- Holds a guide roller's ball bearing at the right distance from the arm that carries it.
- Sits on an M8 screw, between the arm's flat face and the bearing's inner ring. These are 8.0 mm apart.
- The inner ring is 12.5 across at its face. The outer ring turns, and nothing may touch it or the shield.
- The screw clamps arm, spacer and ring with up to 8 kN.
- Warm, slightly greasy air inside a kitchen grill.
- 6,000 a year, four in each grill.

A short length of steel tube does this, turned from 12 x 2 tube to 11.5 mm outside and an 8.3 mm bore. Plain 12 x 1.5 tube would need no turning, but it stays inside the 12.5 mm face of the inner ring only while it is centred. Its 9 mm bore would let it sit 0.5 mm off centre on the M8 screw. Its edge could then pass the inner ring's by 0.25 mm and rub on the shield.

The turned spacer's edge stays 0.1 mm inside the inner ring's, even with the slack of spacer and bearing on the screw's thread added up.

The ring of steel is π/4 x (11.5² - 8.3²) = 50 mm². At 8 kN it carries 161 MPa, under the 235 at which mild steel yields. The screw's tightening torque has to respect that limit.

The turned tube is parted off to 8.0 mm, tumbled so that no burr tilts the bearing, and zinc plated.

CAD program (FreeCAD, mm):

```python
"""Spacer."""

import FreeCAD as App
import Part
from FreeCAD import Vector

plate = 3
rod_x = 218
arm_x = 205
arm_out = arm_x + plate / 2
bearing_w = 7
# Turned, so that off centre on its screw it still stays inside the bearing's inner ring
spacer_d, spacer_wall, spacer_l = 11.5, 1.6, rod_x - bearing_w / 2 - arm_out

outer = Part.makeCylinder(spacer_d / 2, spacer_l)
bore = Part.makeCylinder(spacer_d / 2 - spacer_wall, spacer_l)
result = outer.cut(bore)

Part.show(result)
```
